Oil leaves a tank for the pump through a pipe of 60 mm outside and 52 mm inside, which ends flush with the outer face of the 4 mm tank wall. A shut-off valve, with a body of 90 × 180 mm, a 63 mm bore and a seal in its face, has to be bolted there by four M12 bolts on a rectangle of 50 × 150 mm round the pipe's centre; they reach 15 mm past the valve. About 125 L/min is sucked through, air must not leak in, and 30 are needed a year.

The wall is too thin for threads and too soft for a face seal, so a thick pad is welded over the pipe's end. It has the valve's outline, 90 × 180 mm with 12 mm corners, and is cut from 20 mm S355 by laser.

The bore is 52 mm, the same as the pipe's, so the oil meets no step between the two. At 125 L/min it moves at about 1 m/s, slow enough for a suction line.

Four M12 holes are tapped right through. The bolts use 15 mm of the 20. The tank wall lies behind the holes but does not seal them: only the pad's edge is welded, so oil can creep from the bore between pad and wall to the holes, and oil or air can then pass along the threads, outside the valve's seal. The four bolts must therefore be set in thread sealant, each time they are fitted.

The thickness also keeps the face flat while the edge is welded, which the valve's seal depends on.

The part in CadQuery (millimetres):

```python
"""Suction pad."""

import cadquery as cq

SUCTION_D = 60
SUCTION_PAD = (90, 180, 20)
PAD_HOLES = (50, 150)

result = (
    cq.Workplane("XY")
    .box(*SUCTION_PAD, centered=(True, True, False))
    .edges("|Z")
    .fillet(12)
    .faces(">Z")
    .workplane(origin=(0, 0, SUCTION_PAD[2]))
    .hole(SUCTION_D - 8)
    .faces(">Z")
    .workplane(origin=(0, 0, SUCTION_PAD[2]))
    .rarray(*PAD_HOLES, 2, 2)
    .hole(12)
)
```
